- Brings current through the end wall of a vacuum gauge tube to a filament or grid.
- Datum: z = 0 at the wall's vacuum face, vacuum side up.
- It passes an alumina insulator with a 1.15 mm bore, from z = -5.5 to 1.5, and must seal vacuum tight on its upper end face, 3.6 mm across.
- Below, it plugs 4.1 mm into a contact made for 1.0 mm pins; the contact's mouth is at z = -6.9.
- Above, the electrode's wire is joined along its side, between z = 7 and 10.
- A grounded plate at z = 5 to 5.3 has a 3.0 mm hole round it; keep 1 mm of gap.
- 1.4 A, up to 237 V, bake at 200 °C.
- Five in each gauge: 15,000 a year.

Kovar matches the alumina closely enough to be brazed to it. Its resistance is no obstacle: 21 mm of 1 mm wire is about 0.013 ohm, so 1.4 A loses some 0.03 W.

The pin is straight wire from z = -11 to 10, 1.0 mm throughout, which suits the contact and keeps 1.0 mm from the grounded plate. The main feature is a collar, 2.2 mm across and 0.4 thick, which stands on the insulator's end. It sets the pin's height in the braze jig and covers the clearance in the bore.

Turning the collar would mean cutting most of a 2.2 mm bar into chips. Cold heading gathers it from about 1.5 mm of extra wire. Heading leaves stress, and braze cracks stressed Kovar, so the pins are annealed and then nickel plated. Both ends have a 0.2 mm chamfer to enter bore and contact.

CAD program (CadQuery, mm):

```python
"""Long pin, drawn from its foot: z = 0 here is z = -11 in the brief."""

import cadquery as cq

SHOULDER_H = 1.5
PIN_D = 1
PIN_FOOT = -11
LONG_PIN_L = 21
PIN_CHAMFER = 0.2
PIN_COLLAR_D, PIN_COLLAR_T = 2.2, 0.4  # brazed to the insulator's ground end; the bore is only clearance

pin = cq.Workplane("XY").circle(PIN_D / 2).extrude(LONG_PIN_L).faces("<Z or >Z").edges().chamfer(PIN_CHAMFER)
collar = (
    cq.Workplane("XY", origin=(0, 0, SHOULDER_H - PIN_FOOT))
    .circle(PIN_COLLAR_D / 2)
    .extrude(PIN_COLLAR_T)
)

result = pin.union(collar)
```
